The housing of a motion capture glove is strapped to the back of the hand for hours. Two soft pads under each housing carry it, so that its hard rim doesn't press on the skin.

- Seat: a recess in the housing's underside, 1.2 mm deep, 20.6 mm wide along the hand and 48.6 mm long across it. The underside is an arch of 100 mm radius, and the recess is centred on the arch.
- Unpressed, the pad holds the underside at least 1.5 mm off the skin.
- Left and right gloves use the same pad.
- Load: up to 170 N on one pad for a moment, when a fingertip snags and tilts the housing.
- Sweat, daily wear, several wearers; a worn pad is peeled out and replaced.
- 600 a year.

Soft, cheap and replaceable points to foam sheet, cut to a strip and warmed over a form so that it keeps the arch and doesn't lift at its ends. The foam is closed-cell, such as EVA, so that sweat stays on its surface and wipes off.

The sheet is 3 mm thick. The recess takes 1.2 mm, which holds the pad's edges against sideways rubbing, and 1.8 mm stands proud. At 20 mm wide and about 48 mm long it leaves 0.3 mm all round in its seat, so it drops in without buckling. A 170 N push over some 960 mm² is 0.18 MPa, and it lasts only a moment.

The strip is symmetrical about the middle of the arch, so one shape fits both places on either hand. Adhesive on the convex face, the one in the recess, holds it and lets it peel off.

The part in build123d (millimetres):

```python
"""Hand pad: x along the hand, y across it, z from the skin into the housing.

The crown of the underside's arch lies at y = -3, z = -12.7, not at the origin.
"""

import math
from build123d import *

PALM_R = 100
PALM_Y = -3
PALM_Z = -12.7
PAD_W = 20
PAD_Y = (-27, 21)
PAD_T = 3
PAD_SINK = 1.2


def sector(radius, start, end):
    with BuildSketch() as sketch:
        with BuildLine():
            arc = CenterArc((0, 0), radius, start, end - start)
            Polyline(arc @ 1, (0, 0), arc @ 0)
        make_face()
    return sketch.sketch


def palm_angle(y):
    return math.degrees(math.acos((y - PALM_Y) / PALM_R))


span = PAD_Y
inner = PAD_SINK - PAD_T
outer = PAD_SINK
length = PAD_W

with BuildPart() as part:
    with BuildSketch(Plane.YZ):
        with Locations((PALM_Y, PALM_Z - PALM_R)):
            add(sector(PALM_R + outer, palm_angle(span[1]), palm_angle(span[0])))
            Circle(PALM_R + inner, mode=Mode.SUBTRACT)
    extrude(amount=length / 2, both=True)

result = part.part
```
